A racing-size quadcopter carries its battery on this deck, which also ties the tops of its frame together. Measured from the middle of the four motors, x toward the tail, M2 threaded supports meet its underside at (-41.5, ±12.7), (-21.5, ±12.7), (22, ±12.7) and (61.5, ±10.2). A 69 x 19 mm battery pad is glued on top, centred at x = 21.3. A 15 mm strap winds round the deck at x = 3, must not creep far along it, and pulls up with 7 N when the 70 g pack sees 10 g. Two 2.2 mm power wires, already soldered at both ends, must pass through near x = 64. Nothing may reach ahead of x = -46.5, where the nose frame rises. The craft is short of mass allowance, flies in dry weather and is built 300 times a year.

The load is light and mass is scarce, so the plate is 1.5 mm 7075-T6, routed and anodised. With 7 N midway between supports 43.5 mm apart, the moment is 76 N mm. Between those supports at least 14.8 mm of width is left beside the windows, a section modulus of 5.5 mm³, so the stress is about 14 MPa.

The sides draw in to a 26 mm wide waist from x = -10 to 16. The strap lies in it, and the wider plate at each end stops it after about 5.5 mm.

The wires already have the plug on one end and the board on the other, so a closed hole would not do. A keyhole opens from the tail edge: a 3.2 mm mouth lets one wire in at a time, and the 8 mm wide chamber behind it holds both.

Ten lightening windows lie within the pad's outline, where the pad covers them, and two more are in the nose. The eight screw holes are 2.2 mm.

The model, in build123d:

```python
"""Top plate."""

import math
from build123d import *

TOP_T = 1.5
M2_CLEAR = 2.2
CORNER_R, WINDOW_R, PLATE_EDGE, LEAD_IN = 1.5, 1, 0.3, 0.2
POST_Y = 12.7
NOSE_POST, FRONT_POST, MIDDLE_POST, REAR_POST = (-41.5, POST_Y), (-21.5, POST_Y), (22, POST_Y), (61.5, 10.2)
TOP_NOSE = [(-39.8, 5.8), (-45.6, 10.6), (-45.6, 13.6), (-42, 15.7), (-38, 15.7), (-35, 13.3), (-25.3, 13.3), (-22, 15.8)]
TOP_SIDE = [(-13.3, 15.8), (-10, 13), (16, 13), (19, 15.6), (24.5, 15.6), (28, 12.6), (54.3, 12.6), (56.5, 14), (68.4, 14), (70.1, 9.5), (68, 4.5)]
TOP_SLOT = [(68, 1.6, 0.8), (65.9, 1.6, 0.8), (65.9, 4, 1.3), (62.2, 4, 1.3)]  # keyhole for the power lead
TOP_WINDOWS = [[(-18.8, -3), (-16, -4.3), (-16, 4.3), (-18.8, 3)], [(-33, -4.3), (-27.5, -4.3), (-27.5, 4.3), (-33, 4.3)]]
DECK_WINDOW, DECK_WINDOW_X, DECK_WINDOW_PITCH, DECK_WINDOWS = [(0, 2.6), (7, 2.6), (9, 6.2), (2, 6.2)], -10, 13, 5  # under the pad
SIDES = (-1, 1)


def pair(*points):
    """Each point on the left and on the right."""
    return [(x, side * y) for x, y in points for side in SIDES]


def symmetric(half):
    """A whole outline from its right half, listed from nose to tail."""
    return [*half, *[(x, -y, *r) for x, y, *r in reversed(half)]]


def contour(corners, radius=0):
    """A closed outline with rounded corners; a corner's third number is its own radius."""
    with BuildSketch() as shape:
        Polygon(*[c[:2] for c in corners], align=None)
        radii = {c[:2]: c[2] if len(c) > 2 else radius for c in corners}
        for r in sorted(set(radii.values()) - {0}):
            fillet([v for v in shape.vertices() if any(own == r and math.dist(p, (v.X, v.Y)) < 1e-4 for p, own in radii.items())], r)
    return shape.sketch


def window(core, radius=WINDOW_R):
    """The opening that a circle sweeps inside a core outline."""
    with BuildSketch() as shape:
        Polygon(*core, align=None)
        offset(amount=radius)
    return shape.sketch


def both_sides(cores):
    return [[(x, side * y) for x, y in core] for core in cores for side in SIDES]


TOP_PLAN = (symmetric([*TOP_NOSE, *TOP_SIDE, *TOP_SLOT]),
            TOP_WINDOWS + both_sides([[(DECK_WINDOW_X + k * DECK_WINDOW_PITCH + x, y) for x, y in DECK_WINDOW] for k in range(DECK_WINDOWS)]),
            {M2_CLEAR: pair(NOSE_POST, FRONT_POST, MIDDLE_POST, REAR_POST)})
plan = TOP_PLAN
thickness = TOP_T

corners, cores, holes = plan
with BuildPart() as plate:
    with BuildSketch():
        add(contour(corners, CORNER_R))
        add([window(core) for core in cores], mode=Mode.SUBTRACT)
    extrude(amount=thickness)
    chamfer([e for face in plate.faces().filter_by(Axis.Z) for e in face.outer_wire().edges()], PLATE_EDGE)
    for d, places in holes.items():
        with Locations(*[Plane((x, y, z), z_dir=(0, 0, way)) for x, y in places for z, way in ((thickness, 1), (0, -1))]):
            CounterSinkHole(d / 2, d / 2 + LEAD_IN, counter_sink_angle=90)

result = plate.part
```
